On top of a music box's spring barrel, a small star wheel stops the winding; this piece is its pivot. The datum is the barrel top's upper face. The top is brass, 0.76 mm thick, with a 2.8 mm hole for this piece. Inside, the barrel's wall comes within 1.64 mm of the hole's axis, with a 0.7 mm corner radius, and the mainspring's edge lies 1.55 mm below the datum. Outside, the same corner has a 1.46 mm radius, so on that side the flat top ends 0.94 mm from the hole's axis. The star is 0.91 mm thick with a 2.9 mm bore; it must turn freely with its underside 0.32 mm up, and an M2 × 2 screw with a 3.8 mm head keeps it on. A hand at the end of winding pushes the star sideways, nearly straight toward that corner, with 245 N, 0.78 mm up. The joint must never loosen. 50,000 a year.

If the star turned on its screw, 245 N would work on a thread. Instead a separate steel stud takes the force, and the screw only keeps the star from lifting off.

The stud is cold headed from C10C, which is ductile enough for its tail to be riveted under the barrel's top. The spread tail is 3.25 mm across and 0.3 mm deep. It follows the barrel's inner corner and stays 0.49 mm above the mainspring. On top, a 4 mm flange, 0.3 mm thick, seats on the brass and carries the star. Toward the barrel's wall it has no seat: the brass rounds away from 0.94 mm off the axis, and lies 0.46 mm below the flange's rim. The hand's push tips the stud to this side, so the riveted tail must hold it with less help from the flange.

The upper land is 2.8 mm thick and ends at 1.31 mm, so the screw's head clamps the stud and leaves the star 0.1 mm of play.

An M2 thread runs right through and leaves a wall of 0.4 mm. At the datum that tube bends under 245 × 0.78 / 1.59 = 120 MPa and shears at 245 / 3.0 = 81 MPa on average, about twice that at its peak. That is a thin wall for this load, so the joint is to be tested, with the push toward the barrel's wall.

The part in FreeCAD (millimetres):

```python
"""Star stud."""

import FreeCAD as App
import Part
from FreeCAD import Vector

BARREL_T, BARREL_BEND = 0.76, 0.7
BARREL_R, BARREL_H = 9.3, 12.2
STUD_D, STUD_FLANGE, STUD_HEAD, STUD_STEP = 2.8, 4, 3.25, 0.3  # the star's pivot, riveted into the barrel
STOP_T = 0.91
STAR_X = 6.9
SHAKE = 0.1
STAR_SCREW = (2, 2, 3.8, 1.3, 0.5)

# the inside of the drawn cup, with its bend at the top
room = Part.makeCylinder(BARREL_R - BARREL_T, BARREL_H - BARREL_T, Vector(-STAR_X, 0, -BARREL_H))
rim = [e for e in room.Edges if e.CenterOfMass.z > -BARREL_T - 0.01]
room = room.makeFillet(BARREL_BEND, rim)

bottom = -BARREL_T - STUD_STEP
top = STUD_STEP + STOP_T + SHAKE

head = Part.makeCylinder(STUD_HEAD / 2, STUD_STEP, Vector(0, 0, bottom)).common(room)
shaft = Part.makeCylinder(STUD_D / 2, top - bottom, Vector(0, 0, bottom))
flange = Part.makeCylinder(STUD_FLANGE / 2, STUD_STEP)
bore = Part.makeCylinder(STAR_SCREW[0] / 2, top - bottom + 2, Vector(0, 0, bottom - 1))

stud = shaft.fuse(flange).fuse(head).cut(bore).removeSplitter()

result = stud
Part.show(result)
```
